Hair and dust must stay out of the underside of a home robot, and this cover closes it between the wheels. Measured from the centre line, the axle line (y to the back) and the floor, it hangs from a steel plate whose underside is 48 mm up, with M3 threads at (±78, −72), (±64, 89) and (±122, 0), and leaves free four 58 mm castors centred at (±30.5, ±108), whose pin heads reach out to x ±48.5, and eight floor sensors at (±115, ±90), turned 70° outward, and (±63, ±127). Below the plate hang the ends of M3 studs, 3 mm long, at (±50, 48), (±132, 48), (±50, −24), (±132, −24), (±24, −25) and (±57, −86), and screw heads, down to 5 mm, at (±10, 62), (±72, 68) and (±89, ±112). The cover must stay 30 mm above the floor and inside a shell that leaves x ±160 and y ±140, its corners cut off from (68, 140) to (160, 69); it carries only its own weight and knocks, and 1,500 are made a year.

The cover is wide, lightly loaded and full of openings, and at 1,500 a year a mould makes all of that in one shot. ABS with a 2.5 mm wall is enough for knocks.

Its underside lies 36 mm above the floor. Six towers rise 12 mm to the steel plate and take the screws. Each has a 9 mm recess, so the heads sit well above the underside and catch nothing, with 2.4 mm of plastic under them.

Two openings, 101 mm wide, clear the castor pairs, and a notch 37 mm wide frees each sensor's view. Four ribs stiffen the panel between the openings. They are 1.4 mm thick at the top and 1.6 mm at the root, about two thirds of the wall, which keeps sink marks faint on a face that looks at the floor, and stop 4 mm below the plate, 8 mm above the underside, so that only the towers bear. The studs at (±50, 48), (±132, 48) and (±50, −24) overlap the ribs' edges by 0.2 mm and end 3 mm below the plate. Ribs 1 mm higher would be level with their ends and might bear on them; these pass 1 mm below.

The model, in build123d:

```python
"""Bottom cover."""

import math
from build123d import *

Z = Vector(0, 0, 1)
SIDES = (1, -1)
COVER_WALL = 2.5
POCKET_WALL = 2.4
DRAFT = 1
ROOT = 0.5
WELL_D = 9  # recess for a screw's head
CLEAR = {2: 2.4, 3: 3.4, 4: 4.5, 5: 5.5, 6: 6.2}
CHASSIS_Z = 48
CASTOR_X = 18
CASTOR_Y = 108
CASTOR_R = 29
CASTOR_PIN_L = 25
CLIFFS = [((s * x, t * y), 90 - 90 * t - s * t * turn) for t in (-1, 1) for x, y, turn in ((115, 90, 70), (63, 127, 0)) for s in SIDES]
CLIFF_HOLES = 23
CLIFF_EAR = 11
TRAY_Z, TRAY_SCREWS = 36, [(s * x, y) for s in SIDES for x, y in ((78, -72), (64, 89), (122, 0))]


def peg(at, way, d, length, draft=0.0):
    """A round boss or core pin that widens by its draft as it goes."""
    plane = Plane(Vector(at), z_dir=way)
    return Solid.make_cone(d / 2, d / 2 + length * math.tan(math.radians(draft)), length, plane) if draft else Solid.make_cylinder(d / 2, length, plane)


def pad(w, h, r, length, draft=DRAFT):
    """A rounded rectangle on z = 0 that widens by its draft as it rises; r = 0 gives round ends."""
    grow = length * math.tan(math.radians(draft))
    with BuildPart() as block:
        with BuildSketch():
            if r:
                RectangleRounded(w + 2 * grow, h + 2 * grow, r + grow)
            else:
                SlotOverall(max(w, h) + 2 * grow, min(w, h) + 2 * grow, rotation=90 * (h > w))
        extrude(amount=length, taper=draft)
    return Pos(0, 0, length) * Rot(180, 0, 0) * block.part.solid()


def well(at, way, grow=0.0, length=70):
    """The recess for a screw that bears on the frame at that point; grown by a wall, it is the tower round the recess."""
    return peg(Vector(at) + way * (POCKET_WALL - grow), way, WELL_D + 2 * grow, length, DRAFT)


def tray_wells(grow=0.0):
    return [well((x, y, CHASSIS_Z), -Z, grow, CHASSIS_Z - TRAY_Z) for x, y in TRAY_SCREWS]


half = [(63, 137), (159, 66)]
right = [*((x, -y) for x, y in half), *half[::-1]]
with BuildPart() as cover:
    with BuildSketch(Plane.XY.offset(TRAY_Z)) as outline:
        Polygon(*right, *((-x, y) for x, y in right[::-1]), align=None)
        fillet(outline.vertices().filter_by(lambda v: abs(v.X) > 100), 4)
        with Locations(*[(0, s * (CASTOR_Y + CASTOR_R)) for s in SIDES]):
            RectangleRounded(2 * (CASTOR_X + CASTOR_PIN_L + 7.5), 4 * CASTOR_R + 6, 4, mode=Mode.SUBTRACT)
        with Locations(*[Location(at, heading) for at, heading in CLIFFS]):
            RectangleRounded(CLIFF_HOLES + CLIFF_EAR + 3, 44, 3, mode=Mode.SUBTRACT)
    extrude(amount=COVER_WALL)
    # All four ribs end 1 mm below the studs that hang from the plate
    add([Pos(0, s * 50, TRAY_Z + 8) * Rot(180, 0, 0) * pad(280, 1.4, 0, 7) for s in SIDES])
    add([Pos(s * 48, 0, TRAY_Z + 8) * Rot(180, 0, 0) * pad(1.4, 144, 0, 7) for s in SIDES])
    add(tray_wells(POCKET_WALL))
    fillet(cover.edges(Select.NEW), ROOT * POCKET_WALL)
    add(tray_wells(), mode=Mode.SUBTRACT)
    add([peg((x, y, CHASSIS_Z), -Z, CLEAR[3], 5) for x, y in TRAY_SCREWS], mode=Mode.SUBTRACT)

result = cover.part
```
